In a two-stage mixer gearbox this shaft takes torque from a keyed gear and passes it to a 47-tooth right-hand helical output gear (normal module 1.25, helix 20°, pressure angle 20°) whose axis is 42.57 mm away. From the inner face of the first bearing, the keyed gear lies at 7 to 21 mm (bore 15 mm, key 5 × 5 × 10, held on the first bearing's side by a 15 × 1 mm retaining ring), the output gear at 44 to 60 mm, and the second bearing's inner face at 69 mm; both bearings are 6000, 10 mm bore and 8 mm wide. A jam puts 9 N m through the shaft, which runs in fluid grease in either direction, and the first gear's thrust is then 121 N; 1,500 are made yearly.

The centre distance and the 47-tooth gear leave 17 teeth for this shaft. I cut them on the shaft itself: their root radius is 9.7 mm, and a keyway for a 15 mm seat would reach 9.8 mm, so a separate pinion would break through.

The teeth are left-handed to mesh with the output gear, and 20 mm wide, 2 mm over the gear at each end. At a jam they push endwise with 9 / 0.0113 × tan 20° = 290 N. The first gear is left-handed too, so its 121 N opposes this and about 170 N is left for the bearings.

A 19 mm neck gives the keyed gear a shoulder and stays under the tooth roots, so the hob runs out freely. Across the keyseat 12 mm of steel remains; a plain 12 mm bar would see 27 MPa in torsion. The 10 mm journals end at 15 mm shoulders.

It is 16MnCr5, turned, keyseated, hobbed, case hardened for the teeth and ground on the seats.

CAD program (CadQuery, mm):

```python
"""Countershaft, along z: the first bearing's inner face is at z = 30, the second's at z = 99."""

import cadquery as cq
from math import acos, cos, degrees, pi, radians, sin, sqrt, tan

MODULE, HELIX, PRESSURE_ANGLE, BACKLASH = 1.25, 20, 20, 0.08
SLOW_TEETH = 17
FACE_MODULE = MODULE / cos(radians(HELIX))
LEDGE_Z = 30
FLOOR_Z = 99
SMALL_BEARING = (10, 15.1, 26, 8)
GEAR_RING = (14.3, 18.7, 1)
PRESS = 0.01
SLIP = 0.02
EDGE = 0.5
COUNTER_END = FLOOR_Z + SMALL_BEARING[3]
GEAR_GROOVE_W = 1.1
COUNTER_FACE = (37, 51)
COUNTER_SEAT = 15
COUNTER_NECK = 19
COUNTER_KEY = (5, 10, 4.5)
SLOW_FACE = (72, 92)
COUNTER_START = LEDGE_Z - SMALL_BEARING[3]
COUNTER_KEY_Z = sum(COUNTER_FACE) / 2
SPINDLE_D = 32


def polar(r, angle):
    return r * cos(radians(angle)), r * sin(radians(angle))


def rod(d, start, end):
    return cq.Workplane("XY", origin=(0, 0, start)).circle(d / 2).extrude(end - start)


def keyseat(z, width, length, floor):
    return cq.Workplane("YZ", origin=(floor, 0, z)).slot2D(length, width, 90).extrude(SPINDLE_D)


def groove(d, start, width):
    return cq.Workplane("XY", origin=(0, 0, start)).circle(d).circle(d / 2).extrude(width)


def lead(teeth):
    return pi * FACE_MODULE * teeth / tan(radians(HELIX))


def helical(teeth, face, hand):
    """Involute teeth, right-handed for hand = 1; a tooth stands on +x in the middle of the face."""
    r, width = FACE_MODULE * teeth / 2, face[1] - face[0]
    base = r / sqrt(1 + (tan(radians(PRESSURE_ANGLE)) / cos(radians(HELIX))) ** 2)
    root, tip, twist = r - 1.25 * MODULE, r + MODULE, hand * 360 * width / lead(teeth)

    def involute(at):
        angle = acos(min(base / at, 1))
        return degrees(tan(angle) - angle)

    half = 90 / teeth - degrees(BACKLASH / 2 / r) + involute(r)
    flank = [(at, half - involute(at)) for at in (root + (tip - root) * k / 5 for k in range(6))]
    outline = cq.Workplane("XY", origin=(0, 0, face[0])).moveTo(*polar(root, -twist / 2 - flank[0][1]))
    for i in range(teeth):
        turn = 360 * i / teeth - twist / 2
        outline = (
            outline
            .spline([polar(at, turn - a) for at, a in flank[1:]], includeCurrent=True)
            .threePointArc(polar(tip, turn), polar(tip, turn + flank[-1][1]))
            .spline([polar(at, turn + a) for at, a in flank[-2::-1]], includeCurrent=True)
            .threePointArc(
                polar(root, turn + 180 / teeth),
                polar(root, turn + 360 / teeth - flank[0][1]),
            )
        )
    return outline.close().twistExtrude(width, twist)


result = (
    rod(SMALL_BEARING[0] + PRESS, COUNTER_START, COUNTER_END)
    .edges("%CIRCLE")
    .chamfer(EDGE)
    .union(rod(COUNTER_SEAT - SLIP, LEDGE_Z, FLOOR_Z))
    .union(rod(COUNTER_NECK, COUNTER_FACE[1], SLOW_FACE[0]))
    .union(helical(SLOW_TEETH, SLOW_FACE, -1))
    .cut(groove(GEAR_RING[0], COUNTER_FACE[0] - GEAR_GROOVE_W, GEAR_GROOVE_W))
    .cut(keyseat(COUNTER_KEY_Z, *COUNTER_KEY))
)
```
